In a paste dosing unit, a valve block has to be held above a steel base plate while a piston pushes down on it with up to 50 kN. With the plate's top as zero and the piston's axis as centre, the block's flat underside is at 112 mm and is 120 mm wide, and four M10 screws on a 70 mm circle run up from the plate into the block. Paste drips here and is wiped off; 20 supports are needed a year.

A ring is the simplest support for a central 50 kN push: it loads evenly and lets all four screws pass inside it. The outside is 114 mm, which keeps it 3 mm within the block's sides. The 94 mm bore clears the screw shanks by 7 mm.

That leaves a 10 mm wall and 3,267 mm² of section. The piston's peak force gives 50,000 / 3,267 = 15 MPa, so there is ample room for the screws' clamping force on top.

Stainless 304 stands the drips and the wiping without a coating, which could creep under clamped faces. The ring is turned from bar to a height of 112 mm. Its two end faces must be parallel, since they set the block square to the piston. Edges have 0.5 mm chamfers, and there are no other features.

CAD program (CadQuery, mm):

```python
"""Valve pedestal."""

import cadquery as cq

FRAME_H = 975
DECK_T = 8
DECK = FRAME_H + DECK_T
AXIS_Z = 1175
BASE_Z = DECK + 25
VALVE_Z = AXIS_Z - 55


result = (
    cq.Workplane("XY")
    .circle(114 / 2)
    .circle(94 / 2)
    .extrude(VALVE_Z - BASE_Z)
    .edges("%CIRCLE")
    .chamfer(0.5)
)
```
